A cable guide on a reel is moved to and fro by a turning steel screw, 20 mm across, with one endless groove that crosses itself: 3 mm wide, 15 mm across at its floor, with a lead of 16 mm to each hand. This part sits in a 12.5 mm bore of the guide, square to the screw, under a cap whose end is 18 mm from the screw's axis; it follows the groove and must not stray at the crossings. It swings about 32 degrees at each end of the stroke, may push the guide with up to 70 N at 18 rpm, and is made 300 times a year.

At a crossing the groove loses its walls for about 3 / sin 17.6° = 10 mm, or some 70 degrees round the screw. A round pin would wander there. I give the pawl a blade that wraps about 94 degrees round the groove's floor, so its ends are guided while its middle crosses.

The blade is 2.5 mm thick, with about 0.4 mm of play square to the groove, and tapers to 1.2 mm at its tips so that it can turn through the bends. It is hollowed to an 8 mm radius, 0.5 mm clear of the floor.

Above it, a 12.4 mm plug swivels in the bore and ends 0.4 mm below the cap. With 70 N at the blade's tips, 4 mm below the plug, its root bends with about 280 / 9.1 = 31 MPa.

Phosphor bronze runs well on steel and wears before the screw does. The plug is turned, the blade milled and then hollowed with a ball mill.

CAD program (CadQuery, mm):

```python
"""Pawl. Its pointed blade wraps round the groove's floor, so that it bridges the crossings."""

import cadquery as cq

WIND_R = 10
WIND_ROOT = 7.5
PAWL_FACE, PAWL_BORE, PAWL_FLOAT, CAP_THREAD = 30, 12.5, 0.4, 12  # the cap is DIN 908 M14 x 1.5
BLADE, BLADE_TIP, BLADE_FULL, BLADE_HOLLOW = 2.5, 1.2, 3, WIND_ROOT + 0.5  # the blade spans 94 degrees and a crossing 68, so it keeps its groove with up to 0.9 of float

r, root = PAWL_BORE / 2 - 0.05, WIND_R + 0.4
side = [(6, BLADE_TIP / 2), (BLADE_FULL, BLADE / 2), (-BLADE_FULL, BLADE / 2), (-6, BLADE_TIP / 2)]
pawl = (
    cq.Workplane("XY", origin=(0, 0, root))
    .circle(r)
    .extrude(PAWL_FACE - CAP_THREAD - PAWL_FLOAT - root)
    .polyline(side + [(-x, -y) for x, y in side])
    .close()
    .extrude(-(root / 2 + 1))
    .cut(cq.Workplane("XZ").circle(BLADE_HOLLOW).extrude(r, both=True))
)

result = pawl
```
